The last joint of a robot arm needs a standard tool face. Please design the piece between the two; we build 200 a year.

All heights are from the reducer's output face. An output hub stands on it: flange Ø45 with its top at 3 mm, boss Ø26 up to 8 mm. Eight M3 threads in the reducer, on a 34 mm circle from 22.5°, are reached through the hub. A 3 mm pin on the same circle, at 0°, stands up to 6 mm.

The tool face lies at 15 mm and follows ISO 9409-1-50-4-M6: Ø63, centring bore 31.5 × 6, four M6 threads on a 50 mm circle at 45°, and a 6 mm pin at 90°. A force sensor covers it completely, so nothing but the pin may stand above it.

Loads are 36 N m about the axis, 25 N m of bending and 150 N along it. No press force may reach the reducer's bearing during assembly.

Only 12 mm lies between hub and tool face, and both screw patterns must share it. The flange's own screws therefore sink: 6 mm counterbores go down to 3 mm above the hub, so the M3 heads end level with the centring bore's floor at 9 mm and the sensor's spigot passes over them.

At 36 N m each M3 has to hold 36 / 0.017 / 8 = 265 N by friction. That asks 1.8 kN of preload, which class 8.8 gives.

Both centring bores, 26 mm on the hub and 31.5 mm for the tool, are turned on one axis in 6061-T6 bar. The M6 threads run through the full 12 mm, which gives soft aluminium enough length. The 6 mm hole is reamed to size, and its pin is bonded in, not pressed, to spare the bearing. From below, a 3.2 mm hole 3.5 mm deep takes the hub's pin and only sets the angle.

CAD program (CadQuery, mm):

```python
"""Tool flange."""

import cadquery as cq

CLEAR = {2.5: 2.9, 3: 3.4, 4: 4.5, 5: 5.5, 6: 6.6, 8: 9}
PILOT_PLAY = 0.03
LEAD_IN = 0.5
SHAFT, OUT_PCD, OUT_N, OUT_M = 18, 34, 8, 3
FLOOR = 3
HUB_FLANGE = 3
DOWEL_HOLE = 3.2  # in reducers and links: the pilots centre, the screws carry the torque, and the dowel only lets them go together one way
FLANGE_D, FLANGE_T, FLANGE_PCD, FLANGE_M, FLANGE_PIN, FLANGE_BORE, FLANGE_BORE_DEEP = 63, 15, 50, 6, 6, 31.5, 6  # ISO 9409-1-50-4-M6
FLANGE_SINK, FLANGE_DOWEL_IN = 6, 3.5  # its own screws lie under the centring bore's floor
NOSE_D = SHAFT + 8


def adapter_profile():
    """A cup on an output hub; z = 0 is the reducer's output face."""
    nose, outer, room = NOSE_D / 2, (FLANGE_D - PILOT_PLAY) / 2, FLANGE_BORE / 2
    floor = FLANGE_T - FLANGE_BORE_DEEP
    return [
        (nose, HUB_FLANGE + LEAD_IN),
        (nose + LEAD_IN, HUB_FLANGE),
        (outer - 0.3, HUB_FLANGE),
        (outer, HUB_FLANGE + 0.3),
        (outer, FLANGE_T - 0.8),
        (outer - 0.8, FLANGE_T),
        (room + LEAD_IN, FLANGE_T),
        (room, FLANGE_T - LEAD_IN),
        (room, floor),
        (nose, floor),
    ]


def make_tool_flange():
    dowel = (
        cq.Workplane("XY", origin=(0, 0, HUB_FLANGE))
        .moveTo(OUT_PCD / 2, 0)
        .circle(DOWEL_HOLE / 2)
        .extrude(FLANGE_DOWEL_IN)
    )
    return (
        cq.Workplane("XZ")
        .polyline(adapter_profile())
        .close()
        .revolve(360, (0, 0, 0), (0, 1, 0))
        .copyWorkplane(cq.Workplane("XY", origin=(0, 0, FLANGE_T)))
        .polarArray(OUT_PCD / 2, 180 / OUT_N, 360, OUT_N)
        .cboreHole(CLEAR[OUT_M], FLANGE_SINK, FLANGE_T - HUB_FLANGE - FLOOR)
        .cut(dowel)
        .polarArray(FLANGE_PCD / 2, 45, 360, 4)
        .hole(FLANGE_M)
        .pushPoints([(0, FLANGE_PCD / 2)])
        .hole(FLANGE_PIN)
    )


result = make_tool_flange()
```
